People hit an emergency stop button with the palm, at up to 200 N, and the thin plastic panel it sits in can't take that. This part carries the blow from the button into the vehicle's steel base plate. The button's axis is level, 93 above the plate, and the panel is 2.2 thick with this part directly behind it. The button has a 22 mm barrel with a key that needs a notch 3.2 wide, reaching 24.1 across hole and notch. The panel's hole is 22.3, with that notch at the top. The button's nut is 26 across flats, and the button can clamp 1 to 6 mm in all. A neighbouring button's nut comes within 28 of the axis on one side. Yearly need: 600.

A flat upright welded to the base plate is the shortest path for the blow. I cut it from 6 mm S235, 46 wide, and powder coat it with the frame. At the foot, 200 N x 93 mm over a section of 276 mm3 gives 67 MPa. A 3 mm plate would see 270 MPa and yield.

But 6 mm behind a 2.2 mm panel is more than the button can clamp. A recess 38 across and 3 deep, milled in the back, takes the nut and brings the grip to 5.2.

The hole is 23 and its notch 0.8 wider than the key needs. The panel's closer hole therefore places the button, and the post only backs it. With 23 to each side of the axis, the post passes the next button's nut.

The model, in FreeCAD:

```python
"""Stop post. The stop button is clamped through it, so that a blow of the palm goes into the frame and not the plastic panel.
It is drawn lying on its back: y is the height above the floor, with the base plate's top at 33; x is measured from the panel's middle; the back is at z = 0."""

import FreeCAD as App
import Part
from FreeCAD import Vector

STOP_AT, STOP_D = (41, 126), 22
STOP_POST, STOP_POCKET = (46, 6), (38, 3)  # the pocket leaves a grip of 5.2, within the 1 to 6 of a 22 mm operator
STOP_NOTCH = (3.2, 24.1)
FLOOR_GAP = 25
BASE_T = 8
BASE_Z = FLOOR_GAP + BASE_T


def stop_notch(play=0):
    """The slot for the stop button's key, from the middle of its hole upward."""
    width, reach = STOP_NOTCH[0] + play, STOP_NOTCH[1] - (STOP_D + 0.3) / 2 + play
    x, y = STOP_AT
    r = width / 2
    top = y + reach
    a, b = Vector(x - r, y, 0), Vector(x + r, y, 0)
    c, d = Vector(x + r, top - r, 0), Vector(x - r, top - r, 0)
    return Part.Face(Part.Wire([
        Part.LineSegment(a, b).toShape(),
        Part.LineSegment(b, c).toShape(),
        Part.Arc(c, Vector(x, top, 0), d).toShape(),
        Part.LineSegment(d, a).toShape(),
    ]))


(x, z), r = STOP_AT, STOP_POST[0] / 2
post = Part.makeBox(STOP_POST[0], z + r - BASE_Z, STOP_POST[1], Vector(x - r, BASE_Z, 0))
top_corners = [e for e in post.Edges
               if abs(e.CenterOfMass.y - (z + r)) < 0.01 and abs(e.Length - STOP_POST[1]) < 0.01]
post = post.makeFillet(12, top_corners)

post = post.cut(Part.makeCylinder((STOP_D + 1) / 2, STOP_POST[1], Vector(x, z, 0)))
post = post.cut(Part.makeCylinder(STOP_POCKET[0] / 2, STOP_POCKET[1], Vector(x, z, 0)))
post = post.cut(stop_notch(0.8).extrude(Vector(0, 0, STOP_POST[1])))

result = post.removeSplitter()
Part.show(result)
```
